The turret of a palletizing robot turns on a drive that hangs in a steel cup. This piece joins that cup to the turret's drum. Sizes are from the turning axis, x to the rear and y to the far side.

- Cup: outside Ø254, on the axis.
- Drum: inside Ø388; a flat rear plate closes it at x = 178.
- Two side plates, 15 thick, stand on top, 155 to 170 out.
- Tilting moment from cup to drum: 1,370 N m at rest, 4,300 in an emergency stop.
- Two Ø20 cable trunks rise at (160, 58) and (152, 37). Plugs 22 across must pass.
- A cable clamp hangs below at (111, 119), on one M6 screw from above.
- An M6 earth screw at (130, -80).
- 100 a year.

All the tilting moment crosses this ring between Ø254 and Ø388, so it bends like a plate, and thickness counts most. I take 15 mm S235, laser-cut, with 0.1 mm a side to drop into the drum and round the cup before welding.

The obvious way for the trunks is a notch open to the cup, but that would break the cup's weld at a loaded place. The slot is closed instead. Its inner edge follows the cup and leaves about 6.5 mm of plate, so the weld runs right round. Its corners are rounded, since the stress gathers there: I estimate about 110 MPa in an emergency stop, against a yield of 235, still to be tested.

The rear is cut straight at 178 for the flat plate. The clamp's screw has a 6.6 mm hole, and the earth screw is tapped into the plate.

The model, in CadQuery:

```python
"""Deck."""

from math import cos, radians, sin
import cadquery as cq

WELD_GAP = 0.1                          # a side, where one piece is set into another for welding
CLEAR = {3: 3.4, 4: 4.5, 5: 5.5, 6: 6.6, 8: 9, 10: 11, 12: 13.5, 16: 17.5}


def polar(r, angle, at=(0, 0)):
    return at[0] + r * cos(radians(angle)), at[1] + r * sin(radians(angle))


DRUM_R, DRUM_WALL = 200, 6              # pedestal and turret drum
LOOP_CLAMP_R = 163
LOOP_CLAMP_ANGLE = 47
DECK_T = 15
REAR_X = 178
CUP_ROOM = 224
CUP_WALL = 15
CUP_D = CUP_ROOM + 2 * CUP_WALL
CABLE_SLOT = [(132, 22, 8), (160, 20, 12), (173, 62, 30), (139, 128, 6), (98, 94, 6), (124, 60, 30)]
DECK_EARTH_AT = (130, -80)


def plate(points, t):
    """A plate with its outline through (x, y) or (x, y, corner radius)."""
    body = cq.Workplane("XY").polyline([p[:2] for p in points]).close().extrude(t)
    for x, y, r in (p for p in points if len(p) == 3):
        body = body.edges(cq.selectors.NearestToPointSelector((x, y, t / 2))).fillet(r)
    return body


def holes(spots, d, z0, z1):
    return cq.Workplane("XY", origin=(0, 0, z0)).pushPoints(spots).circle(d / 2).extrude(z1 - z0)


DRUM_INSIDE = DRUM_R - DRUM_WALL

deck = (
    cq.Workplane("XY")
    .circle(DRUM_INSIDE - WELD_GAP)
    .circle(CUP_D / 2 + WELD_GAP)
    .extrude(DECK_T)
    .cut(
        cq.Workplane("XY", origin=(REAR_X, 0, 0))
        .box(DRUM_R, 2 * DRUM_R, DECK_T, centered=(False, True, False))
    )
    .cut(plate(CABLE_SLOT, DECK_T))
    .cut(holes([polar(LOOP_CLAMP_R, LOOP_CLAMP_ANGLE)], CLEAR[6], 0, DECK_T))
    .cut(holes([DECK_EARTH_AT], 6, 0, DECK_T))
)

result = deck
```
